Metal vapour that misses the sample coats the chamber wall of our evaporator. We want a guard for the rear wall that lifts out for cleaning once the lid is off. Twelve a year.

Heights are from the chamber floor, radii from its axis, angles anticlockwise from the right as seen from above. The bore is 197.2 mm. At the front (270°) the door opening starts 105 mm up. Gauge and vent ports, at 120° and 74°, have 22 mm bores centred 241 mm up and must stay open. A relief port at 100°, 145 mm up, may be screened if gas still reaches it. The open sample shutter comes out to radius 94.2 mm at 162°, 221 mm up. A hat over the pump port reaches radius 95.5 mm at the rear, 41 mm up.

It works in high vacuum beside a wall at up to an estimated 140 °C.

A smooth sheet can be taken out, cleaned and put back, so the liner is 0.61 mm aluminium 1050-H14, laser-cut in one piece and rolled to 194 mm outside. It weighs about 0.1 kg and simply stands on the floor.

The guard itself covers 134° of the rear wall. It stops at 230 mm, level with the lower edge of the gauge and vent ports' bores. On the left it ends at 157°. Carried on past 162°, it would cut the open shutter's clearance from 2.9 to 2.2 mm.

Below it, a hoop 25 mm high runs round 340°. Without the hoop the curved sheet could slide forward off the wall; with it, the bore keeps the liner in place. The hoop passes well under the door opening, and its 20° gap at the front means there is no seam to join.

Centred, the liner stands 1.6 mm off the wall, and gas could reach the relief port through that gap. But nothing keeps it centred: it can slide back until the gap at the port is nil, and escaping gas would pull a plain sheet there and all but shut the port. So the sheet has a 30 mm hole at 100°, centred 145 mm up, which clears the port's 22 mm bore by 4 mm all round. Nothing keeps the liner from turning either, and turned by 16° it would cover the bore again. So after each cleaning it must go back with the hole in front of the port, checked by eye through the open door.

CAD program (OpenSCAD, mm):

```openscad
// Wall liner.

$fn = 360;

LINER_R = 97;
LINER_T = 0.61;
LINER_H = 230;
LINER_HOOP = 25;
LINER_ARC = 134;
LINER_GAP = 20;
RELIEF_HOLE_D = 30;
RELIEF_Z = 145;
RELIEF_ANGLE = 100;

function arc(r, start, end) =
    let (n = ceil((end - start) * $fn / 360))
    [for (i = [0 : n]) let (a = start + (end - start) * i / n) r * [cos(a), sin(a)]];

// Part of a tube about z, between two angles.
module sector(bore, outside, start, end, z0, z1) {
    inner = arc(bore / 2, start, end);
    outer = arc(outside / 2, start, end);
    translate([0, 0, z0])
        linear_extrude(z1 - z0)
            polygon(concat(outer, [for (i = [len(inner) - 1 : -1 : 0]) inner[i]]));
}

module wall_liner() {
    difference() {
        union() {
            sector(2 * (LINER_R - LINER_T), 2 * LINER_R, LINER_GAP / 2 - 90, 270 - LINER_GAP / 2, 0, LINER_HOOP);  // the hoop that it stands on
            sector(2 * (LINER_R - LINER_T), 2 * LINER_R, 90 - LINER_ARC / 2, 90 + LINER_ARC / 2, LINER_HOOP, LINER_H);
        }
        translate([0, 0, RELIEF_Z])
            rotate([0, 90, RELIEF_ANGLE])
                cylinder(d = RELIEF_HOLE_D, h = LINER_R + 1);  // keeps the relief port open when the liner lies on the wall
    }
}

wall_liner();
```
